- Holds a tyre changer's reversing switch beside its pedal, and the top end of the spring that centres the pedal.
- Datum: the pedal's pivot axis at the pedal's mid-plane; right, back and up are positive.
- Switch: mounting face 26 mm to the right, shaft axis 90 mm up and directly above the pivot. The shaft is 12 mm in diameter and reaches 7 mm through toward the pedal. M4 screws on a 36 mm square.
- Spring: its M4 anchor screws upward into a face 204 mm up, on the mid-plane, above the pivot.
- Pull: 60 N at rest, 93 N with the pedal 14 degrees either way.
- Base: a 4 mm steel shelf, top face 45 mm up, starting 28 mm behind the pivot.
- Inside a damp cabinet; 1,000 a year.

One bent plate can do both jobs. An upright web carries the switch, and a flange at the top reaches over the pedal to the spring.

I cut it from 4 mm S235: thin enough for the shaft to reach through, thick enough for the anchor's M4 thread. The web's foot is 46 mm long and is welded to the shelf. From there it leans forward, because the shelf begins behind the pivot while switch and spring are above it.

Toward the top the web narrows to 24 mm. The spring pulls 24 mm to one side of it, so at full swing the neck bends at about 33 MPa, which is low for mild steel.

The switch gets a 14 mm shaft hole and four 4.5 mm screw holes. A single fold keeps the laser blank simple. The bracket is zinc plated once it is welded to its frame.

The model, in FreeCAD:

```python
"""Switch bracket, drawn in the cabinet's coordinates: x right, y back, z up, with the brief's datum at (-140, 60, 57)."""

import math

import FreeCAD as App
import Part
from FreeCAD import Vector

WIDTH = 400
WALL = 4
SIDE = WIDTH / 2
PEDAL_X = (-140, -33, 74)
PEDAL_Y = 60
PEDAL_Z = 57
ANCHOR_EYE = 10
PEDAL_ARM = 60
SPRING_EYE = 120
VALVE_H = 30
SPOOL_Z = PEDAL_Z + PEDAL_ARM
SHELF_Z = SPOOL_Z - VALVE_H / 2
SWITCH_X = PEDAL_X[0] + 22
LEVER_L = 30
SWITCH_Z = SPOOL_Z + LEVER_L
SWITCH_SCREWS = [(y, z) for y in (-18, 18) for z in (-18, 18)]
CENTRE_SPRING_FITTED = 74  # pulls the switch pedal's arm upright, where the switch's own spring holds it off
HANGER_Z = PEDAL_Z + SPRING_EYE + CENTRE_SPRING_FITTED + ANCHOR_EYE
BEND = 4  # inside radius
HANGER_TAP = 4

# Bent sheet
outer = BEND + WALL
bend_x = SWITCH_X - BEND
bend_z = HANGER_Z - BEND
diagonal = math.sqrt(0.5)
leg = Part.makePolygon([
    Vector(SWITCH_X, 140, bend_z),
    Vector(SWITCH_X, 140, SHELF_Z),
    Vector(SWITCH_X + WALL, 140, SHELF_Z),
    Vector(SWITCH_X + WALL, 140, bend_z),
])
outer_bend = Part.Arc(
    Vector(SWITCH_X + WALL, 140, bend_z),
    Vector(bend_x + outer * diagonal, 140, bend_z + outer * diagonal),
    Vector(bend_x, 140, HANGER_Z + WALL),
).toShape()
flange = Part.makePolygon([
    Vector(bend_x, 140, HANGER_Z + WALL),
    Vector(PEDAL_X[0] - 12, 140, HANGER_Z + WALL),
    Vector(PEDAL_X[0] - 12, 140, HANGER_Z),
    Vector(bend_x, 140, HANGER_Z),
])
inner_bend = Part.Arc(
    Vector(bend_x, 140, HANGER_Z),
    Vector(bend_x + BEND * diagonal, 140, bend_z + BEND * diagonal),
    Vector(SWITCH_X, 140, bend_z),
).toShape()
profile = Part.Wire(leg.Edges + [outer_bend] + flange.Edges + [inner_bend])
sheet = Part.Face(profile).extrude(Vector(0, -110, 0))

# Outline seen from the side
neck = [(PEDAL_Y + 12, HANGER_Z - 16), (PEDAL_Y + 12, HANGER_Z + 10), (PEDAL_Y - 12, HANGER_Z + 10), (PEDAL_Y - 12, HANGER_Z - 16)]
points = [(92, SHELF_Z), (138, SHELF_Z), *neck, (32, SWITCH_Z + 28), (32, SWITCH_Z - 28), (92, SWITCH_Z - 28)]
side_view = Part.makePolygon([Vector(-SIDE, y, z) for y, z in points + points[:1]])
outline = Part.Face(side_view).extrude(Vector(WIDTH, 0, 0))
for y, z, r in [(32, SWITCH_Z + 28, 10), (32, SWITCH_Z - 28, 6), (92, SWITCH_Z - 28, 6)]:
    corner = min(outline.Edges, key=lambda e: e.CenterOfMass.distanceToPoint(Vector(0, y, z)))
    outline = outline.makeFillet(r, [corner])

# Holes for the switch and its screws, and the hanger's thread
holes = [Part.makeCylinder(14 / 2, WALL, Vector(SWITCH_X, PEDAL_Y, SWITCH_Z), Vector(1, 0, 0))]
for y, z in SWITCH_SCREWS:
    holes.append(Part.makeCylinder(4.5 / 2, WALL, Vector(SWITCH_X, PEDAL_Y + y, SWITCH_Z + z), Vector(1, 0, 0)))
holes.append(Part.makeCylinder(HANGER_TAP / 2, WALL, Vector(PEDAL_X[0], PEDAL_Y, HANGER_Z)))

result = sheet.common(outline).cut(holes)
Part.show(result)
```
